- One panel for the electronics in a robot's tower, so that they can be wired on the bench.
- Datum: tower centreline and deck.
- It bears on the front of two uprights, 30 mm wide, with nut slots at ±105 mm.
- Units, length x width over the body, with M4 holes in end flanges (spacing): computer 150 x 110 (161); network switch 144 x 76 (155); router 100 x 70 (111); stepper driver 106 x 76 (117); converter 106 x 70 (117). Flanges add 11 mm at each end.
- Two circuit boards, 100 x 80, on M3 standoffs at 90 x 70.
- Together about 2 kg; allow 5 g for transport.
- Room: 165 to 750 mm above the deck.
- Air at up to 40 °C; 120 a year.

Everything has to fit between the uprights and in 585 mm of height. I stand the units upright in two columns, 48 mm either side of the middle: stepper driver and converter at the bottom, then the boards, then switch and router. The computer lies across the top. That fills a plate of 236 x 540 mm.

It is laser-cut from 6 mm aluminium and stays flat. The thickness is for the threads: M4 has room for eight turns, so units come off from the front without nuts behind. The plate itself weighs 1.8 kg. Transport makes (2 + 1.8) kg x 5 x 9.81 = 186 N, or 47 N a screw, which four M5 screws into the slots carry easily.

The screws sit 20 mm from the top and bottom edges, in 5.5 mm holes.

Behind both boards, the switch and the router, openings of 50 x 70 mm take about 0.2 kg off.

The model, in build123d:

```python
"""Equipment plate. Its origin is the middle of its rear face, with y up and z to the front.

EQUIP_Z and the heights of the units count from the floor, where the deck lies at 257.
"""

from functools import cache
from build123d import *

PLATE = 6
MAIN_Z = 100
MAIN_TOP = MAIN_Z + PLATE
PROFILE = 30
SPINE_X = 105
SPINE_Y = -24
EQUIP_W, EQUIP_Z, EQUIP_H, EQUIP_T, EQUIP_X = 236, 450, 540, 6, 48
EQUIP_FACE = SPINE_Y - PROFILE / 2 - EQUIP_T
BOARD_HOLES = (90, 70)
CLEAR = {3: 3.4, 4: 4.5, 5: 5.5, 6: 6.6, 8: 9}
UP = (0, 0, 1)
DOWN = (0, 0, -1)
AHEAD = (0, -1, 0)
LEFT = (1, 0, 0)
UNDER = (Align.CENTER, Align.CENTER, Align.MAX)
BOTH = (-1, 1)
CUT = Mode.SUBTRACT


def facing(way, points):
    """Places whose z points that way; on an upright face their y points up."""
    across = LEFT if way in (UP, DOWN) else Vector(UP).cross(Vector(way))
    return [Plane(p, x_dir=across, z_dir=way).location for p in points]


def grid(a, b, about=(0, 0)):
    return [(about[0] + i * a / 2, about[1] + j * b / 2) for i in BOTH for j in BOTH]


def upright(way, y, points):
    return facing(way, [(x, y, z) for x, z in points])


def on(places, points, z=0):
    """A pattern, repeated on each of the places."""
    return [place * Pos(u, v, z) for place in places for u, v in points]


def local(origin, places):
    return [origin.inverse() * place for place in places]


EQUIP_AT = upright(AHEAD, EQUIP_FACE + EQUIP_T, [(0, EQUIP_Z + EQUIP_H / 2)])[0]


def on_equipment_plate(x, z, turn=90):
    return upright(AHEAD, EQUIP_FACE, [(x, z)])[0] * Rot(0, 0, turn)


def on_main_plate(x, y, turn=0):
    return Pos(x, y, MAIN_TOP) * Rot(0, 0, turn)


FLANGE_T, FLANGE_L = 3, 11
UNITS = {
    "Wheel driver": ((126, 96, 32), [on_main_plate(-165, -166)], 7),
    "Safety relay": ((140, 90, 23), [on_main_plate(163, -166)], 9),
    "Drive contactor": ((72, 42, 48), [on_main_plate(x, -54, -90) for x in (88, 42)], 3),
    "Inrush limiter": ((72, 42, 26), [on_main_plate(-85, -54, 90)], 3),
    "Regulator": ((84, 62, 30), [on_main_plate(-11.5, -60, 90)], 5),
    "Charge relay": ((72, 30, 32), [on_main_plate(175, 129)], 4),
    "Inertial unit": ((40, 36, 14), [on_main_plate(-205, 125)], 2),
    "Stepper driver": ((106, 76, 34), [on_equipment_plate(EQUIP_X, 520)], 5),
    "Converter": ((106, 70, 36), [on_equipment_plate(-EQUIP_X, 520)], 5),
    "Network switch": ((144, 76, 28), [on_equipment_plate(EQUIP_X, 782)], 9),
    "Router": ((100, 70, 26), [on_equipment_plate(-EQUIP_X, 782)], 2),
    "Computer": ((150, 110, 52), [on_equipment_plate(0, 922, 0)], 9),
}
TOWER_UNITS = list(UNITS)[7:]
CONTROLLERS = [on_main_plate(-175, 187), on_equipment_plate(EQUIP_X, 645)]
POWER_BOARDS = [on_main_plate(175, 187), on_equipment_plate(-EQUIP_X, 645)]


def unit_screws(names):
    return [screw for n in names for screw in on(UNITS[n][1], [(s * (UNITS[n][0][0] + FLANGE_L) / 2, 0) for s in BOTH], FLANGE_T)]


STANDOFFS = on([CONTROLLERS[0], POWER_BOARDS[0], CONTROLLERS[1], POWER_BOARDS[1]], grid(*BOARD_HOLES))
EQUIP_SCREWS = upright(AHEAD, EQUIP_FACE, [(s * SPINE_X, z) for s in BOTH for z in (EQUIP_Z + 20, EQUIP_Z + EQUIP_H - 20)])


def bore(d, depth):
    Cylinder(d / 2, depth, align=UNDER, mode=CUT)


def holes(origin, places, d, depth):
    with Locations(*local(origin, places)):
        bore(d, depth)


@cache
def make_equipment_plate():
    with BuildPart() as plate:
        with BuildSketch():
            RectangleRounded(EQUIP_W, EQUIP_H, 8)
            with Locations(*[(p.position.X, p.position.Y) for p in local(EQUIP_AT, [CONTROLLERS[1], POWER_BOARDS[1], *UNITS["Router"][1], *UNITS["Network switch"][1]])]):
                RectangleRounded(50, 70, 10, mode=CUT)
        extrude(amount=EQUIP_T)
        holes(EQUIP_AT, EQUIP_SCREWS, CLEAR[5], EQUIP_T)
        holes(EQUIP_AT, unit_screws(TOWER_UNITS), 4, FLANGE_T + EQUIP_T)
        holes(EQUIP_AT, STANDOFFS[8:], 3, EQUIP_T)
    return plate.part


result = make_equipment_plate()
```
